Ten carts a year each need a tray that holds the battery under the frame. Datum: the tray's upper face at z = 0, the cart's middle at x = y = 0.

- Battery: 12 kg, 260 along x, 226 along y and 135 high, its edges rounded to 5 mm, lowered in from above.
- Two 25 mm straps go round battery and tray at y = ±65, lying close to the battery's ends.
- Four posts, 30 × 30 mm, stand on the tray at (±164, ±18), each with an M8 thread in its foot.
- Wheels sweep circles of 90 mm radius about (±222, ±157).
- The floor lies 71 mm below the datum, 11 mm less when the cart is laden.
- In a hard stop the battery pushes along x or y with about 0.6 of its weight.
- Indoors, with grit from the floor.

Flat sheet is enough here: the battery is stiff, and the tray only has to reach the posts and stop it from sliding. It is 3 mm 5052, laser-cut and bent twice, which needs no tooling for ten a year.

Two lips, 22 mm high and 240 mm long, stand 229 mm apart and take the push along y with 1.5 mm of play on each side. Along x the straps hold the battery.

Arms 76 mm wide reach out to x = ±192, with 9 mm holes under the posts. Half the battery's weight, 59 N, acts 34 mm from the posts at the arm's root and bends it with 18 MPa. Beside the arms the tray is only as wide as the battery, so the straps lie flat against both. The bends have a 4 mm inner radius, which this alloy takes without cracking. Only the sheet, the straps and the bolt heads hang below the datum.

The model, in CadQuery:

```python
"""Battery tray."""

import cadquery as cq

SHEET = 3  # thickness of the tray
INNER_X = 164
CLEAR = {3: 3.4, 4: 4.5, 5: 5.5, 6: 6.6, 8: 9}
BATTERY = (260, 226, 135)  # it lies under the frame and carries none of the payload
TRAY_ARM_X = 192
TRAY_ARM_Y = 38
TRAY_LIP = 22
TRAY_LIP_X = 120
TRAY_BEND_R = 4
POST_Y = 18

TRAY_HALF = BATTERY[1] / 2 + 1.5
POSTS = [(x * INNER_X, y * POST_Y) for x in (1, -1) for y in (1, -1)]


def tray_plan(lip_reach):
    """The tray from above, with its lips reaching to y = lip_reach."""
    x, root = BATTERY[0] / 2, TRAY_HALF - TRAY_BEND_R
    height = 4 * TRAY_LIP
    arms = cq.Workplane("XY").box(2 * TRAY_ARM_X, 2 * TRAY_ARM_Y, height).edges("|Z").fillet(6)
    floor = cq.Workplane("XY").box(2 * x, 2 * (root - 2), height).edges("|Z").fillet(3)
    lips = cq.Workplane("XY").box(2 * TRAY_LIP_X, 2 * lip_reach, height)
    return (
        arms.union(floor)
        .edges("|Z")
        .filter(lambda e: abs(abs(e.Center().x) - x) < 0.01 and abs(abs(e.Center().y) - TRAY_ARM_Y) < 0.01)
        .fillet(8)
        .union(lips)
    )


side = [(TRAY_HALF, 0), (TRAY_HALF, TRAY_LIP), (TRAY_HALF + SHEET, TRAY_LIP), (TRAY_HALF + SHEET, -SHEET)]
tray = (
    cq.Workplane("YZ")
    .polyline(side + [(-y, z) for y, z in side[::-1]])
    .close()
    .extrude(TRAY_ARM_X, both=True)
    .edges("|X")
    .filter(lambda e: abs(e.Center().z) < 0.01)
    .fillet(TRAY_BEND_R)
    .faces("<Z")
    .edges("|X")
    .fillet(TRAY_BEND_R + SHEET)
    .intersect(tray_plan(2 * TRAY_HALF))
    .faces("<Z")
    .workplane(origin=(0, 0, 0))
    .pushPoints(POSTS)
    .hole(CLEAR[8])
)

result = tray
```
